- The fixed face that the disc of a spring-applied motor brake is pressed against; it also closes the brake so that it can be handled as a unit.
- Angles are from the brake's x axis, radii from the shaft's axis.
- Lining: 62 to 92 diameter, pressed on with 1,070 N; it passes on 16.5 N m.
- Behind: a flat seat at the bottom of a 115 bore. Nothing may stand out on that side.
- Inside: a splined hub, 39 across.
- Screws at radius 51: M5 at -15°, 75°, 165° and 255°; M3 countersunk, heads 6.72, from the seat's side at 25°, 135°, 205° and 315°.
- A 3 mm dowel in the seat at radius 53, 230°.
- Leads run at radius 51, in lanes 8 wide. Those at 105° pass the plate. Those at 41° come in through the bore's wall on the disc's side of it, and the plate must get past them when the brake goes in or out.
- Dry, hot, with lining dust. 1,500 a year.

A flat ring with holes suits the laser; 1,500 a year wouldn't repay a blanking die. C45 gives the lining a harder face than mild steel. Both faces are ground, one for the lining and one for the seat.

The ring is 114 outside, 0.5 a side clear of the bore. A hole of 3.2 fits over the dowel, which clocks it. It is 56 inside, which leaves 3 beyond the lining's inner edge and clears the hub.

The thickness is 2.8. The M3 countersinks open to 6.92, so the heads lie 0.1 under the seat's side. They go 1.76 deep and leave about 1 of steel under the heads.

The lead lanes are notches open at the rim, so the plate can be lifted off leads that stay in place. Their round ends stop at radius 47, 1 outside the lining, and their corners are rounded 1.5 for the insulation's sake.

The part in build123d (millimetres):

```python
"""Friction plate. z = 0 lies on the seat, and z runs toward the disc."""

import math
from build123d import *

CLEARANCE = {3: 3.4, 4: 4.5, 5: 5.5, 6: 6.6}
DUCT_ANGLE = 154
LEVER_ANGLE = 49  # of the brake's x axis; this and DUCT_ANGLE are from the motor's x axis
PLATE_D, PLATE_BORE, PLATE_T = 114, 56, 2.8
PLATE_SCREW_ANGLES = (25, 135, 205, 315)
SUNK_HEAD, SUNK_BY = 6.72, 0.1  # ISO 10642 M3
PLATE_DOWEL_R = 53
PLATE_DOWEL_ANGLE = 230
PLATE_DOWEL_HOLE = 3.2
BRAKE_R = 51  # screws and leads
BRAKE_SCREW_ANGLE = -15
LEAD_NOTCH_W = 8
LEAD_ANGLE = 90 - LEVER_ANGLE  # straight up, in the brake's frame
HANGING = (Align.CENTER, Align.CENTER, Align.MAX)


def polar(r, degrees):
    return r * math.cos(math.radians(degrees)), r * math.sin(math.radians(degrees))


def hole(d, depth):
    Cylinder(d / 2, depth, align=HANGING, mode=Mode.SUBTRACT)


def facing(point, normal):
    return Plane(origin=point, z_dir=normal).location


BRAKE_SCREWS = [polar(BRAKE_R, BRAKE_SCREW_ANGLE + 90 * k) for k in range(4)]  # in the brake's frame
LEAD_NOTCHES = [(LEAD_ANGLE, LEAD_NOTCH_W), (DUCT_ANGLE - LEVER_ANGLE, LEAD_NOTCH_W)]
PLATE_SCREWS = [polar(BRAKE_R, angle) for angle in PLATE_SCREW_ANGLES]
COUNTERSINK_D = SUNK_HEAD + 2 * SUNK_BY


def notched_ring(bore, outside, notches):
    """A ring with round-ended notches in its rim, each by its angle and width."""
    with BuildSketch() as ring:
        Circle(outside / 2)
        Circle(bore / 2, mode=Mode.SUBTRACT)
        for angle, width in notches:
            with PolarLocations(BRAKE_R + width, 1, start_angle=angle):
                SlotCenterToCenter(2 * width, width, mode=Mode.SUBTRACT)
        fillet([v for v in ring.vertices() if abs(math.hypot(v.X, v.Y) - outside / 2) < 0.01 and abs(v.Y) > 0.01], 1.5)
    return ring.sketch


def plate_blank():
    with BuildPart() as blank:
        extrude(notched_ring(PLATE_BORE, PLATE_D, LEAD_NOTCHES), amount=PLATE_T, dir=(0, 0, 1))
        with Locations(*[(x, y, PLATE_T) for x, y in BRAKE_SCREWS]):
            hole(CLEARANCE[5], PLATE_T)
        with Locations((*polar(PLATE_DOWEL_R, PLATE_DOWEL_ANGLE), PLATE_T)):
            hole(PLATE_DOWEL_HOLE, PLATE_T)
    return blank.part


with BuildPart() as plate:
    add(plate_blank())
    with Locations(*[facing((x, y, 0), (0, 0, -1)) for x, y in PLATE_SCREWS]):
        CounterSinkHole(CLEARANCE[3] / 2, COUNTERSINK_D / 2, counter_sink_angle=90)

result = plate.part
```
